- Moves the contacts of all three poles of a 690 V switch together, 13 mm sideways.
- Datum: middle plane of the fixed blades, which are 3 mm thick. Poles are 26 mm apart, in chambers 23.6 mm wide.
- Chamber floor 17.5 below the datum, with two guide walls 10.3 apart; cover 22 above. The phase walls are notched 3.5 deep under the cover, 13.9 wide.
- Each pole has two moving contacts, 6 wide and 2 thick, one on each side of the blades, with a 3 mm dent, 1 deep, in the inner face. A spring, 5 mm outside, presses each inward with 12 N. It is 7.2 long when open.
- Off the blades, the contacts must close to less than 3 mm apart.
- A sliding yoke above the cover's 2 mm floor, 3.5 thick, pushes with about 60 N. The floor has a slot for the carrier's peg, 26 along the stroke and 5.3 across, from 0.4 on one side of the legs' centre line to 4.9 on the other. The yoke's notch for it is 12.1 wide and runs 4.8 deep from that line.
- Arcs nearby; 4,000 a year.

All poles must move as one while their chambers stay apart. The carrier is therefore a bar, 3 mm thick and 13.5 mm wide, that slides through the notches, with one leg down into each chamber. A leg is 10 mm deep, to slide between the guide walls, and 9.8 mm wide: with 13 mm of stroke it sweeps 22.8 mm of the 23.6 mm.

Each leg has two windows, 6.2 mm wide, for contacts and springs. The web between them is 2.4 mm thick, so each contact is lifted 0.3 mm by the 3 mm blade and the full spring force bears on it. Small pips on the web enter the contacts' dents, and others centre the springs.

A peg, 12 mm wide, rises 5.5 mm above the bar to meet the yoke.

Flame-retardant PBT with glass insulates, and takes up little water, so the sliding fits hold. The mould parts at the middle of the legs' 10 mm depth, square to the blades' plane, and all windows open along its draw.

CAD program (CadQuery, mm):

```python
"""Contact carrier. A bar over the phase walls, with a leg in each pole's chamber. Z from the contacts' middle plane."""

from math import radians, tan
import cadquery as cq

DRAFT = 0.7
BASE_D = 41.5
FLOOR = 2
POLE = 26
BLADE_T = 3
BLADE_Z = 18
BRIDGE_W = 6
BRIDGE_T = 2
LIFT = 0.3
PIP_D = 3
PIP_H = 1
CONTACT_SPRING_L = 7.2
CARRIER_W, CARRIER_LEG, BAR_W, BAR_T, PEG_W, PEG_T = 10, 9.8, 13.5, 3, 12, 4.5
YOKE_T = 3.5
CONTACT_Z = BLADE_Z + BLADE_T / 2
WEB = BLADE_T - 2 * LIFT


def post(d, z0, z1, at=((0, 0),)):
    """Round bosses from z0 to z1."""
    return cq.Workplane("XY", origin=(0, 0, z0)).pushPoints(at).circle(d / 2).extrude(z1 - z0)


top, foot, seat = BASE_D - CONTACT_Z - 0.2, FLOOR + 0.1 - CONTACT_Z, WEB / 2 + BRIDGE_T + CONTACT_SPRING_L
legs = [(k * POLE, 0) for k in (-1, 0, 1)]

leg = (
    cq.Workplane("XZ", origin=(0, 0, foot))
    .rect(CARRIER_LEG, top - foot, centered=(True, False))
    .extrude(CARRIER_W / 2, taper=DRAFT)
)
# two windows for contacts and springs, between coring
depth = CARRIER_W / 2 + 1
grow = 2 * depth * tan(radians(DRAFT))
for z0, z1 in ((foot + FLOOR, -seat - FLOOR), (-seat, -WEB / 2), (WEB / 2, seat), (seat + FLOOR, top - BAR_T - 0.5)):
    window = (
        cq.Workplane("XZ", origin=(0, 0, (z0 + z1) / 2))
        .rect(BRIDGE_W + 0.2, z1 - z0)
        .workplane(offset=depth)
        .rect(BRIDGE_W + 0.2 + grow, z1 - z0 + grow)
        .loft(ruled=True)
    )
    leg = leg.cut(window)

carrier = (
    cq.Workplane("XZ", origin=(0, 0, top - BAR_T))
    .rect(2 * POLE + CARRIER_LEG, BAR_T, centered=(True, False))
    .extrude(BAR_W / 2, taper=DRAFT)
    .union(cq.Workplane("XY").pushPoints(legs).eachpoint(leg.val()))
    .mirror("XZ", union=True)
)

# peg for the yoke
peg = (
    cq.Workplane("ZX", origin=(0, 0, top - 1))
    .rect(FLOOR + YOKE_T + 1, PEG_W, centered=(False, True))
    .extrude(PEG_T, taper=DRAFT)
)
carrier = carrier.union(peg)

for side in (1, -1):  # pips keep contacts and springs in the middle
    carrier = carrier.union(post(PIP_D - 0.3, 0, side * (WEB / 2 + PIP_H - 0.1), legs))
    carrier = carrier.union(post(PIP_D, side * (seat + 1), side * (seat - PIP_H), legs))

result = carrier
```
